- Fixed abutment for the screw that pushes a motor outward to tension its belts.
- It stands on a 4 mm steel deck. Datum: deck top, on the screw's axis, at the face toward the motor.
- Screw: M8 x 70 with a lock nut, level, 9 above the deck. It pushes on the edge of the motor's foot, which is 14 high.
- The foot stands 25 from the datum face in running position. It comes as near as 5 when the belts are fitted, and goes out to 50.
- Push: up to 1 kN.
- The screw is turned about once a year and must still run freely after years in oily dust.
- The deck is powder coated after assembly. 400 a year.

The lug is a tapped plate on edge. I cut it by laser from 10 mm S235, which welds to the deck and gives the M8 screw ten millimetres of thread, so no nut has to be held behind it. The thread is tapped in a jig before welding. It is plugged while the deck is coated, because powder in it would jam the screw.

Heat would spoil that thread, so the plate stands on two feet only, each 15 mm long at the ends of its 70 mm width. Between them the underside is raised 1 mm. The welds stay at least 16 mm from the thread.

The push acts 9 mm above the deck: 1,000 x 9 = 9 N·m. Two feet 15 mm long and 10 mm thick bend with 18 MPa. The 10 mm plate also leaves 60 mm of the screw: 50 mm of reach and 6.8 mm for the lock nut. The last 3 mm are about the thread's run-out under the head, so a shorter screw would not do.

The part in CadQuery (millimetres):

```python
"""Tension lug. Its origin is on the screw's axis, 9 above the datum on the deck; y points up, and z away from the motor."""

import cadquery as cq

LUG_T = 10
LUG_SCREW_Z = 9
LUG_SPAN = 70
LUG_HOLE = 8  # M8, tapped through

half = [
    (LUG_SPAN / 2 - 17, 1 - LUG_SCREW_Z),
    (LUG_SPAN / 2 - 15, -LUG_SCREW_Z),
    (LUG_SPAN / 2, -LUG_SCREW_Z),
    (LUG_SPAN / 2, 2),
    (12, 14),
]  # welded at its two feet, away from the thread

lug = (
    cq.Workplane("XY")
    .polyline(half + [(-x, y) for x, y in half[::-1]])
    .close()
    .extrude(LUG_T)
)
lug = lug.edges("|Z").edges(">>Y[-2]").fillet(5)  # shoulders
lug = lug.edges("|Z").edges(">Y").fillet(10)  # crown
lug = lug.faces(">Z").workplane(origin=(0, 0, 0)).hole(LUG_HOLE)

result = lug
```
